A solid-state drive plugs into a socket at one end, and this part holds its other end level over a circuit board. The user moves it between two holes to suit the drive's length. Heights are from the board's front face.

- Board: 1.57 mm thick, with a plain 3.2 mm hole.
- Drive: underside at 2.45 mm, 0.8 mm thick. Its end has a half-round notch of 3.5 mm diameter, centred on the hole.
- The drive must not slide out of its socket, and the socket's contacts push it upwards.
- Two M2 screws, each 2 mm long under a 4.5 mm head: one bears on the board's back, the other on the drive's top.
- The part must be easy to hold still while the rear screw turns.
- Room: 8 mm across, around the hole's axis.
- Needed: 60,000 a year, two to a card.

I turn it from 5 mm hexagon bar in free-cutting steel and nickel plate it. The flats give a nut driver its grip, and at 5.8 mm over the corners it fits the 8 mm space.

The hexagon is 2.45 mm high and carries the drive around its notch. Above it a 3 mm collar enters the notch with 0.25 mm of play and stops the drive from backing out. The collar is 0.6 mm high, less than the drive's 0.8, so the upper screw clamps the drive and not the collar. Below, a 3.05 mm pilot centres the part in its hole. At 1.3 mm long it stays inside the board, so the rear screw clamps the board too.

One M2 thread runs right through, which is simple to tap and plate. The screws engage about 1.7 and 1.8 mm, some 0.9 diameters, and their tips stay 0.8 mm apart.

The part in CadQuery (millimetres):

```python
"""Standoff."""

import math

import cadquery as cq

STANDOFF_AF, STANDOFF_H, STANDOFF_COLLAR_D, STANDOFF_COLLAR_H = 5, 2.45, 3, 0.6
M2 = 2
PILOT_D = 3.05
PILOT_L = 1.3
EDGE_BREAK = 0.2

standoff = (
    cq.Workplane("XY")
    .polygon(6, STANDOFF_AF / math.cos(math.pi / 6))
    .extrude(STANDOFF_H)
    .faces(">Z")
    .workplane()
    .circle(STANDOFF_COLLAR_D / 2)
    .extrude(STANDOFF_COLLAR_H)
    .faces("<Z")
    .workplane()
    .circle(PILOT_D / 2)
    .extrude(PILOT_L)
    .faces("<Z or >Z")
    .edges()
    .chamfer(EDGE_BREAK)
    .faces(">Z")
    .workplane()
    .hole(M2)
)

result = standoff
```
